On two of a drone's motor pods a satellite antenna must stand clear above the cover. Design its seat. Datum: motor axis on the cover's top face, x outboard, mm.

The cover is 67 × 40, from x −39 to 28, with corners bevelled by 5 inboard and 10 outboard, then rounded by 4. Its four M2 screws at (−31, ±15) and (19, ±15) also hold the seat; below it they pass 4 mm of cover and need 6 mm of thread.

The antenna is 36 across, weighs 22 g and stands over x −5. It takes three M2.5 screws from below on a 22 circle, at 90°, 210° and 330°. In its middle an 8 mm plug hangs down 6 mm, and its thin cable comes up through the cover at x −28.5. The cable must not kink.

It lives in rain, sun and motor vibration, from −20 to 55 °C. Each aircraft has two; 200 a year.

The shape is a hollow hood that changes from the pod's outline to a round top. At 200 a year that suits nylon powder printing: no mould is needed, and the hollow needs no supports. PA12 is tough enough for a 22 g antenna.

I make the seat 23.5 mm high. The antenna's plug takes the top 6 mm, and the rest lets the cable turn from its hole in the cover up to the plug in an easy bend.

The foot is 8 mm high and matches the cover's outline. It is hollowed between the screws. The four M2 heads sit in 4.4 mm bores, 6 mm above the cover, so a standard 16 mm screw gives the 6 mm of thread asked for.

Above the foot the walls draw in to the antenna. The top is 3 mm thick, with a 10 mm hole for the plug and three holes for the antenna's screws. These go in from inside before the seat is mounted.

CAD program (build123d, mm):

```python
"""Antenna seat. Stands on the cover of an inverted pod."""

import math
from build123d import *

CLEAR = {2: 2.4, 2.5: 2.9, 3: 3.2, 4: 4.3}
SMALL_BORE = 4.4
WALL = 2
GNSS_D = 36
GNSS_CIRCLE = 22
GNSS_HOLES = [(GNSS_CIRCLE / 2 * math.cos(a), GNSS_CIRCLE / 2 * math.sin(a)) for a in map(math.radians, (90, 210, 330))]
POD_IN = -39
POD_OUT = 28
POD_W = 40
POD_CORNER = 10
POD_SHOULDER = 5
COVER_SCREWS = [(x, s * 15) for x in (-31, 19) for s in (1, -1)]
SEAT_X, SEAT_BASE, SEAT_H, SEAT_COLLAR, SEAT_SCREW_Z = -5, 8, 23.5, 1.5, 6
UP = (0, 0, 1)
STANDING = (Align.CENTER, Align.CENTER, Align.MIN)
CUT, KEEP = Mode.SUBTRACT, Mode.INTERSECT


def outline(points, radius=0, inset=0):
    with BuildSketch(mode=Mode.PRIVATE) as s:
        area = sum(a[0] * b[1] - a[1] * b[0] for a, b in zip(points, [*points[1:], points[0]]))
        Polygon(*(points if area > 0 else points[::-1]), align=None)
        if inset:
            offset(amount=-inset, kind=Kind.INTERSECTION)
        if radius:
            fillet(s.vertices(), radius)
    return s.sketch


def slab(sketch, start, end, mode=Mode.ADD, plane=Plane.XY):
    """Extrudes a sketch or outline between two offsets of a plane (the offset of Plane.XZ is -y)."""
    sketch = outline(sketch) if isinstance(sketch, list) else sketch
    extrude(plane.offset(start) * sketch, end - start, dir=plane.z_dir, mode=mode)


def brick(xs, ys, zs, mode=Mode.ADD):
    with Locations((min(xs), min(ys), min(zs))):
        Box(*(abs(b - a) for a, b in (xs, ys, zs)), align=Align.MIN, mode=mode)


def pegs(starts, way, d, length, mode=Mode.ADD):
    with Locations(*[Plane(start, z_dir=way).location for start in starts]):
        Cylinder(d / 2, length, align=STANDING, mode=mode)


def holes(starts, way, d, depth):
    pegs(starts, way, d, depth, CUT)


def turned(profile, axis=Axis.Z, mode=Mode.ADD):
    """Revolves (radius, place along the axis) about z or x."""
    points = profile if axis == Axis.Z else [(along, r) for r, along in profile]
    revolve(Plane.XZ * outline(points), axis, mode=mode)


def level(points, z):
    return [(x, y, z) for x, y in points]


def pod_points():
    w, c = POD_W / 2, POD_CORNER
    half = [(POD_IN, w - POD_SHOULDER), (POD_IN + POD_SHOULDER, w), (POD_OUT - c, w), (POD_OUT, w - c)]
    return [*half, *[(x, -y) for x, y in reversed(half)]]


def pod_plan():
    return outline(pod_points(), 4)


def make_stepped(profile):
    with BuildPart() as p:
        turned(profile)
    return p.part


with BuildPart() as p:
    with Locations((SEAT_X, 0, SEAT_BASE)):
        Cone(28, GNSS_D / 2 + 2, SEAT_H - SEAT_COLLAR - SEAT_BASE, align=STANDING)
        Cylinder(GNSS_D / 2 + 1, SEAT_H - SEAT_BASE, align=STANDING)
    slab(pod_plan(), SEAT_BASE, SEAT_H, KEEP)
    slab(pod_plan(), 0, SEAT_BASE)
    brick((-35, 25), (-10, 10), (0, SEAT_BASE - WALL), CUT)  # hollow between the screws
    brick((-25, 14), (-17.5, 17.5), (0, SEAT_BASE - WALL), CUT)
    with BuildPart(mode=Mode.PRIVATE) as hollow:
        with Locations((SEAT_X, 0, 0)):
            add(make_stepped([(0, 0), (24.5, 0), (24.5, SEAT_BASE), (17.5, SEAT_H - 3), (0, SEAT_H - 3)]))
        slab(outline(pod_points(), inset=2.5), 0, SEAT_H, KEEP)
    add(hollow.part, mode=CUT)
    holes([(SEAT_X, 0, 0)], UP, 10, SEAT_H)
    holes([(SEAT_X + x, y, 0) for x, y in GNSS_HOLES], UP, CLEAR[2.5], SEAT_H)
    holes(level(COVER_SCREWS, 0), UP, CLEAR[2], SEAT_H)
    holes(level(COVER_SCREWS, SEAT_SCREW_Z), UP, SMALL_BORE, SEAT_H)
    for s in (1, -1):
        for z in (9.5, 12, 14.5):  # grip lines
            brick((SEAT_X - 4, SEAT_X + 4), (s * (POD_W / 2 - 0.7), s * POD_W), (z, z + 1.2), CUT)

result = p.part
```
